Hold a 2 g video antenna on the left wall of a quadcopter's camera cage so that it survives being struck in a crash. In mm, with x forward and z up from the floor under the craft's middle and w outward from its centreline, the wall's outer face is at w 15, with an M2 thread at (47, 46.7) and a free 2.2 hole at (64.5, 44). A rubber damper's head moves in a 5 mm bore at (55, 46) and must stay clear. The antenna's axis starts at x 62.5, z 52.7, w 16.8 and runs rearward, rising 34.5° and splaying 27.5° outward; its stem is 3.3 thick from 3 to 26 along that axis, and its lead leaves inward at the foot. The run is 2,000 a year.

A stiff bracket would pass a blow on to the antenna or snap, so I mould this one in TPU, which bends and springs back.

A 2 mm plate lies on the wall. Two M2x4 screws hold it, one in the wall's thread and one in place of the free hole. Between the two, the plate arches over the damper and leaves more than 3 mm round its centre.

A 2 mm peg in the free hole would stop the plate from turning, but its end would not be held down well enough. The stalk stands there, and only the arch, 2.1 mm high, 2 mm thick and 8 mm long, would tie it to the one screw. With TPU of about 50 MPa, a rearward push of a few tenths of a newton on the antenna would bend the arch and lift the peg out. So the plate has a 2.2 mm hole there for the second screw, and I ask the wall's designer for an M2 thread at (64.5, 44) in place of the free hole. The plate's face is plain round both holes, so that the screws' heads lie flat.

From the plate a stalk 7 mm wide and 2.9 mm deep follows the antenna's axis to 16.5 mm. The stem lies in a groove 3.0 mm across, so the rubber grips it by 0.3 mm. An eye from 8 to 12.4 mm closes round the stem and keeps it from peeling out. Opposite the eye the stalk has a window with ends leaning 4°. The two mould halves meet through it, so the eye needs no slide.

CAD program (FreeCAD, mm):

```python
"""Left antenna holder. x is forward and y is up, the brief's z; the brief's w runs toward -z.

It is drawn as the right holder, with z outward, and mirrored at the end.
"""

import FreeCAD as App
import Part
from FreeCAD import Vector
from math import cos, radians, sin, tan

SHUT_OFF = 4
M2_CLEAR = 2.2
CHEEK_OUT = 15
HOLDER_FIXES = [(47, 46.7), (64.5, 44)]  # each screw needs an M2 thread in the wall
HOLDER_T = 2
HOLDER = [(45.6, 51.5), (44, 47), (48, 41.5), (52, 41.5), (51.2, 49.4), (59.2, 49.4), (61.2, 41.3), (66, 41.3), (68.6, 45.5), (67.2, 51.5)]
ANTENNA_ROOT, ANTENNA_SPLAY, ANTENNA_RISE = (62.5, 52.7, 16.8), 27.5, 34.5
STEM_D = 3.3
STALK_W, STALK_T, STALK_FROM, STALK_TO, STALK_WINDOW, EYE = 7, 2.9, -3.4, 16.5, (4, 13.5), (8, 12.4)
STALK_END_LEAN, GROOVE_FROM, GROOVE_R = 0.45, -1, (STEM_D - 0.3) / 2


def across(points):
    """A closed outline that is symmetric about its upright axis."""
    return [*points, *((-a, b) for a, b in reversed(points))]


def polygon(corners):
    """A flat face with these corners."""
    return Part.Face(Part.makePolygon([*corners, corners[0]]))


def shape(points, radius, z):
    """A face through these corners at height z, all rounded by radius."""
    corners = [Vector(x, y, z) for x, y in points]
    rounds = []
    for before, corner, after in zip([corners[-1], *corners], corners, [*corners[1:], corners[0]]):
        u, v = (before - corner).normalize(), (after - corner).normalize()
        half = u.getAngle(v) / 2
        rounds.append((corner + u * (radius / tan(half)), corner + (u + v).normalize() * (radius / sin(half) - radius), corner + v * (radius / tan(half))))
    edges = []
    for a, b in zip(rounds, [*rounds[1:], rounds[0]]):
        edges += [Part.Arc(*a).toShape(), Part.LineSegment(a[2], b[0]).toShape()]
    return Part.Face(Part.Wire(edges))


def faceted(bottom, top):
    """The solid between two polygons with matching corners."""
    sides = zip(bottom, [*bottom[1:], bottom[0]], [*top[1:], top[0]], top)
    return Part.Solid(Part.Shell([polygon(bottom), polygon(top), *(polygon(side) for side in sides)]))


ANTENNA_WAY = Vector(-cos(radians(ANTENNA_RISE)) * cos(radians(ANTENNA_SPLAY)), sin(radians(ANTENNA_RISE)), cos(radians(ANTENNA_RISE)) * sin(radians(ANTENNA_SPLAY)))
STALK_ACROSS = ANTENNA_WAY.cross(Vector(0, 0, 1)).normalize()
STALK = App.Placement(Vector(*ANTENNA_ROOT), App.Rotation(STALK_ACROSS, ANTENNA_WAY.cross(STALK_ACROSS), ANTENNA_WAY, "ZXY"))  # x across the stalk, y inward, z up the antenna


def stalk_piece(half_section, start, end, start_lean=0, end_lean=0):
    """A length of the stalk; its ends lean along it by so much for each mm of depth."""
    outline = across(half_section)
    bottom, top = ([STALK.multVec(Vector(a, b, s + lean * abs(b))) for a, b in outline] for s, lean in ((start, start_lean), (end, end_lean)))
    return faceted(bottom, top)


def stalk_shadow(half_width, start, end, height):
    """A strip of the stalk's flat side, drawn outward, or inward if height is negative."""
    corners = [STALK.multVec(Vector(side * half_width, 0, s)) for side, s in ((1, start), (1, end), (-1, end), (-1, start))]
    return polygon(corners).extrude(Vector(0, 0, height))


def stalk_window(half_width, height):
    """The window over the eye, drawn outward, or inward if height is negative; it lengthens outward by its ends' draft."""
    slope = Vector(ANTENNA_WAY.x, ANTENNA_WAY.y, 0).normalize() * tan(radians(SHUT_OFF))
    start, end = STALK_WINDOW
    bottom, top = [], []
    for side, s, way in ((1, start, -1), (1, end, 1), (-1, end, 1), (-1, start, -1)):
        corner = STALK.multVec(Vector(side * half_width, 0, s))
        bottom.append(corner)
        top.append(corner + (slope * way + Vector(0, 0, 1)) * height)
    return faceted(bottom, top)


def stem_room():
    """The groove for the antenna's stem; the lead leaves inward at its foot."""
    stem = Part.makeCylinder(GROOVE_R, STALK_TO + 10)
    stem.Placement = STALK * App.Placement(Vector(0, 0, -5), App.Rotation())
    return stem.common(stalk_shadow(STALK_W, GROOVE_FROM, STALK_TO + 2, 12).translated(Vector(0, 0, -6)))


def make_antenna_holder_right():
    half = STALK_W / 2
    outline = shape(HOLDER, 0.6, CHEEK_OUT)
    part = outline.extrude(Vector(0, 0, HOLDER_T))
    part = part.fuse(stalk_piece([(half, 0), (half - 0.1, -1.6), (half - 1.4, -STALK_T)], STALK_FROM, STALK_TO, start_lean=STALK_END_LEAN)).removeSplitter()
    part = part.fuse(stalk_shadow(half, STALK_FROM, STALK_TO, -12).common(outline.extrude(Vector(0, 0, 12)))).removeSplitter()
    part = part.cut(stalk_shadow(GROOVE_R, GROOVE_FROM, STALK_WINDOW[0], -12)).removeSplitter()
    part = part.fuse(stalk_piece([(half - 0.4, 0), (half - 0.6, 1.6), (half - 2, STALK_T)], *EYE, end_lean=-STALK_END_LEAN)).removeSplitter()
    part = part.cut(stem_room()).removeSplitter()
    part = part.cut(stalk_window(GROOVE_R, 12)).removeSplitter()
    for x, y in HOLDER_FIXES:
        part = part.cut(Part.makeCylinder(M2_CLEAR / 2, 40, Vector(x, y, 0)))
    return part.removeSplitter()


result = make_antenna_holder_right().mirror(Vector(0, 0, 0), Vector(0, 0, 1))
Part.show(result)
```
